- Guard over the two shaking clamps of a bench mill. The user must see the jars, and hands must stay out.
- Datum: hinge axis at the centreline; mm.
- Housing: front 3 ahead of the axis, 280 wide, underside 173 below; bench 195 below.
- The clamps sweep 128 to each side, 79 ahead and from 62 to 124 below, plus 6 of sway.
- It hangs from a steel hinge leaf with M3 studs at x -102, 0 and 102, 14 ahead. A cam fixed to the leaf, 5 thick and 11 in radius, fills x 110 to 115.
- Opened by hand from below, it turns over and stands on the housing's top. The keypad there begins 133 behind the axis.
- Worst knock: a loose 0.3 kg jar at 1.9 m/s.
- Wiped with detergent or 70% ethanol.
- 400 a year; tooling for the whole mill may cost €25,000.

A loose jar would strike with 0.5 × 0.3 × 1.9² = 0.54 J. Clear polycarbonate, 3 mm thick, takes such a knock without shattering. At 400 a year I vacuum form it from one sheet and rout the edges, since the tool is far cheaper than an injection mould of this size. The sheet stretches from about 500 cm² across the rim to about 1,400 cm², so it must start 8 mm thick to average nearly 3 mm; a 3 mm sheet would leave about 1 mm.

The walls have 3° of draft so that the hood leaves its tool, and the corners are well rounded, 19 mm at the rim, so that the sheet doesn't thin too much. The raised side panels run out at the rim and widen toward it, so they don't catch either.

It is 116 mm deep. Opened, its foot ends 121 mm behind the axis, short of the keypad.

The floor is flat and closes to 2 mm from the housing, too little for a finger. Its front edge, 25 mm above the bench, gives the fingers their hold. A trough in the floor, with its rim 18 mm below the housing as a handle, would leave a gap of 15 mm. It would lie only 4 to 9 mm above the bench, so fingers couldn't get there from the front, while a hand under the housing could reach through this gap to the clamps, some 50 mm above it. ISO 13857 asks for 120 mm behind a slot of 15 mm.

Two rubber buffers sit on the floor at x -115 and 115. I ask their designer to leave off the 3 mm heel and make the soles flat, 16 mm wide; the floor is flat out to x 123, so they fit.

The stud holes are 4.5 mm for M3, so no stud presses sideways on plastic that ethanol can craze under stress. A notch 8 mm wide clears the cam.

The model, in CadQuery:

```python
"""Hood. Its origin is at bench level, 195.15 below the hinge axis, in the plane of the rim, 5 ahead of that axis; y is up and z points ahead."""

from math import cos, radians, tan
import cadquery as cq

CLEAR = {3: 3.4, 4: 4.5, 5: 5.5, 6: 6.6, 8: 9}  # screw holes
HEIGHT = 170
SHEET = 1.5
FOOT_H = 22
TOP = FOOT_H + HEIGHT
KNUCKLE_R = 1.65
KNUCKLE_OUT = KNUCKLE_R + SHEET
HINGE_Y, HINGE_Z = 3, TOP + KNUCKLE_OUT
KNUCKLE_X = (-115, -88, -31, 26, 83, 110)
HOOD_STUD_X, HOOD_STUD_REACH = (-102, 0, 102), 14
PAD = (218, 16, 1)  # silicone strip that evens out the formed wall under the leaf
CAM_T = 5
CAM_PLAY = 1.5
CAM_X = KNUCKLE_X[-1] + CAM_T / 2
HOOD_W, HOOD_D, HOOD_T, HOOD_GAP, DRAFT = 284, 116, 3, 2, 3
SLOPE = tan(radians(DRAFT))
HOOD_LOW, HOOD_TOP = 19.5, HINGE_Z - (KNUCKLE_OUT + PAD[2]) / cos(radians(DRAFT)) - (HINGE_Y + HOOD_GAP) * SLOPE
HOOD_CORNER, HOOD_EDGE = 19, 9
CHEEK_Z, CHEEK_H, CHEEK_D, CHEEK_R, CHEEK_RISE, CHEEK_BLEND = 91, 87, 85, 6, 3, 4  # the raised panel in each side
HOOD_NOTCH_D = 10


def cheek(inset, back):
    """The raised panel of the right side, with flanks of 45 degrees that start inside the hood."""
    side = cq.Plane(origin=(HOOD_W / 2, CHEEK_Z, 0), xDir=(-SLOPE, 0, 1), normal=(1, 0, SLOPE))
    deep = CHEEK_RISE + 2
    length = CHEEK_D + 3 * back
    wide = CHEEK_H / 2 + 3 * back * SLOPE
    narrow = wide - length * SLOPE
    outline = [(CHEEK_D - length, -wide), (CHEEK_D, -narrow), (CHEEK_D, narrow), (CHEEK_D - length, wide)]
    return (
        cq.Workplane(side)
        .workplane(offset=CHEEK_RISE - inset - deep)
        .polyline(outline)
        .close()
        .offset2D(-CHEEK_R)
        .offset2D(CHEEK_R + deep - inset * tan(radians(45 / 2)))
        .extrude(deep, taper=45)
        .faces(cq.selectors.DirectionMinMaxSelector(side.zDir))
        .edges()
        .fillet(CHEEK_BLEND + 1 - inset)
    )


def hood_form(inset, past=0):
    """The hood's outside, or what lies inset within it: open side on z = 0, y up."""
    back = 10
    raised = cheek(inset, back)
    grow = back * SLOPE - inset

    outline = (
        cq.Sketch()
        .rect(HOOD_W + 2 * grow, HOOD_TOP - HOOD_LOW + 2 * grow)
        .vertices()
        .fillet(HOOD_CORNER + grow)
        .reset()
    )

    def on_cheek_foot(edge):
        """Whether the edge is where a raised panel leaves the hood's side."""
        x, y, z = edge.Center().toTuple()
        return (
            1 - back < z < CHEEK_D + 8
            and abs(y - CHEEK_Z) < CHEEK_H / 2 + 5
            and abs(x) + z * SLOPE < HOOD_W / 2 - inset + 0.5
        )

    form = (
        cq.Workplane("XY", origin=(0, (HOOD_TOP + HOOD_LOW) / 2, -back))
        .placeSketch(outline)
        .extrude(HOOD_D + back - inset, taper=DRAFT)
        .faces(">Z")
        .edges()
        .fillet(HOOD_EDGE - inset)
        .union(raised)
        .union(raised.mirror("YZ", (0, 0, 0)))
        .edges()
        .filter(on_cheek_foot)
        .fillet(CHEEK_BLEND + inset)
    )
    behind = cq.Workplane("XY", origin=(0, 0, -past)).rect(2 * HOOD_W, 2 * HOOD_W).extrude(-10 * back)
    return form.cut(behind)


HINGE = cq.Location((0, HINGE_Y, HINGE_Z))
HOOD_LEAF = HINGE * cq.Location((0, 0, 0), (1, 0, 0), DRAFT)
HOOD = cq.Location(cq.Plane.named("XZ", (0, -HOOD_GAP, 0)))
HOOD_SEAT = HOOD.inverse * HOOD_LEAF * cq.Location((0, 0, -KNUCKLE_OUT - PAD[2]))

holes = (
    cq.Workplane(cq.Plane(HOOD_SEAT))
    .pushPoints([(x, -HOOD_STUD_REACH) for x in HOOD_STUD_X])
    .circle(CLEAR[4] / 2)
    .extrude(2 * HOOD_T, both=True)
)
notch = (
    cq.Workplane("XZ", origin=(CAM_X, HOOD_TOP, 0))
    .slot2D(2 * HOOD_NOTCH_D, CAM_T + 2 * CAM_PLAY, 90)
    .extrude(2 * HOOD_T, both=True)
)

result = hood_form(0).cut(hood_form(HOOD_T, 5)).cut(holes).cut(notch)
```
